A quadcopter's camera hangs between two upright side plates in the nose. You are designing that side plate; one design serves both sides, 4,000 a year.

It stands between a 3 mm lower plate and a 2 mm upper plate, 30 mm apart. Posts set that gap, and the side plate must not hold it open. Both plates have slots 2.1 mm wide and 5.7 mm long with full round ends, their centres 21.8 mm apart fore and aft. The lower plate has one more, 11.3 mm long, midway. Nothing may project beyond the outer faces. A post begins 3.8 mm ahead of the front slot's centre.

The camera is 19 mm square, weighs about 10 g and is held by an M2 screw in each side. It tilts up to 45° and pilots want a choice of position. Full thrust loads it with about 1 N. It should assemble without extra fasteners and weigh very little.

With about 1 N to carry, weight matters more than strength, so I use 2 mm phenolic laminate, drilled and routed from sheet. It also fits the 2.1 mm slots with 0.1 mm of side play.

Tabs replace fasteners: two above and three below, 4.2 mm long, with a 9.8 mm one in the middle. The slots' round ends stop their corners with 0.05 mm of play. That holds for sheet exactly 2 mm thick: above about 2.01 mm the corners jam, and stock sheet can be 0.1 mm or more over. It must be bought sanded to 1.9–2.0 mm, which at its thinnest leaves 0.2 mm of side play and 0.3 mm at the ends. The tabs end flush with the outer faces and have 0.3 mm chamfers to lead them in. Round reliefs at their inner corners let the shoulders seat.

The shoulders are 29.9 mm apart, so the posts set the gap and the upper plate merely traps the part. One finish pass cuts both shoulders and all tabs.

Three 2.1 mm pivot holes give the choice of position. The rearmost is 16.5 mm up, leaving 13.5 mm above it for the camera's 13.4 mm half-diagonal. The middle one allows only about 22°, and the front one needs a lower camera. A scallop in the top edge and two slanted windows remove material.

The model, in CadQuery:

```python
"""Camera plate. x runs forward from the frame's centre, which puts the front slot's centre at 63.4; y runs up from the lower plate's upper face."""

import math
import cadquery as cq

BOTTOM_T = 3
TOP_T = 2
CAMERA_T = 2
INSIDE_H = 30
M2_HOLE = 2.1
CAMERA_REAR, CAMERA_FRONT = 39.5, 65.5
CAMERA_MID = (CAMERA_REAR + CAMERA_FRONT) / 2
SHOULDER_PLAY = 0.1  # under the top plate, which seats on the posts alone and traps the tabs
CAMERA_H = INSIDE_H - SHOULDER_PLAY
TAB_L, LONG_TAB_L = 4.2, 9.8
TAB_LEAD, RELIEF_D = 0.3, 1.6
TOP_TABS = [(CAMERA_REAR + TAB_L / 2, TAB_L), (CAMERA_FRONT - TAB_L / 2, TAB_L)]
BOTTOM_TABS = [*TOP_TABS, (CAMERA_MID, LONG_TAB_L)]
CAMERA_OUTLINE = [
    (CAMERA_REAR, 0), (43.7, 7.3, 1.5), (38.3, 20, 0.6), (41.7, 21.2, 1), (CAMERA_REAR, CAMERA_H),
    (CAMERA_FRONT, CAMERA_H), (65, 24, 2), (65.8, 22.4, 1, -19), (CAMERA_FRONT, 3.4, 3), (CAMERA_FRONT, 0),
]
SCALLOP_R, SCALLOP_DEPTH = 6, 4.5
CAMERA_HOLES = [(56.1, 16.5), (59.8, 17.6), (62.2, 20.9)]
VENT_W, VENT_FOOT, VENT_LEAN, VENT_R = 3.4, 4.2, 19, 0.8
VENTS = [(48.9, 12.1), (54.9, 6.1)]  # rear lower corner, height


def in_full(corners):
    return [(*corner, 0, 0)[:4] for corner in corners]


def outline(corners):
    """The plate inside a list of corners."""
    corners = in_full(corners)
    path = cq.Workplane("XY").moveTo(*corners[0][:2])
    for (_, _, _, arc), following in zip(corners, corners[1:] + corners[:1]):
        if arc:
            path = path.radiusArc(following[:2], arc)
        else:
            path = path.lineTo(*following[:2])
    body = path.close().extrude(CAMERA_T)
    for x, y, radius, _ in corners:
        if radius:
            body = body.edges(cq.selectors.NearestToPointSelector((x, y, CAMERA_T / 2))).fillet(radius)
    return body


lean = math.tan(math.radians(VENT_LEAN))
relief = RELIEF_D / 2 / math.sqrt(2)  # its centre lies on the corner's diagonal

plate = outline(CAMERA_OUTLINE).cut(
    cq.Workplane("XY")
    .center(CAMERA_MID, CAMERA_H - SCALLOP_DEPTH + SCALLOP_R)
    .circle(SCALLOP_R)
    .extrude(CAMERA_T)
)
for tabs, shoulder, height in ((TOP_TABS, CAMERA_H, TOP_T + SHOULDER_PLAY), (BOTTOM_TABS, 0, -BOTTOM_T)):
    for middle, length in tabs:
        plate = plate.union(
            cq.Workplane("XY")
            .center(middle, shoulder + height / 2)
            .rect(length, abs(height))
            .extrude(CAMERA_T)
        )
        for x in (middle - length / 2 - relief, middle + length / 2 + relief):
            if CAMERA_REAR < x < CAMERA_FRONT:  # lets the shoulder seat beside the tab
                plate = plate.cut(
                    cq.Workplane("XY")
                    .center(x, shoulder + math.copysign(relief, height))
                    .circle(RELIEF_D / 2)
                    .extrude(CAMERA_T)
                )
plate = plate.edges("|Z").edges("<Y or >Y").chamfer(TAB_LEAD)

for x, height in VENTS:
    top_x, top_y = x - height * lean, VENT_FOOT + height
    vent = [(x, VENT_FOOT), (top_x, top_y), (top_x + VENT_W, top_y), (x + VENT_W, VENT_FOOT)]
    plate = plate.cut(outline([(*corner, VENT_R) for corner in vent]))

result = (
    plate.faces(">Z")
    .workplane(origin=(0, 0, 0))
    .pushPoints(CAMERA_HOLES)
    .hole(M2_HOLE)
)
```
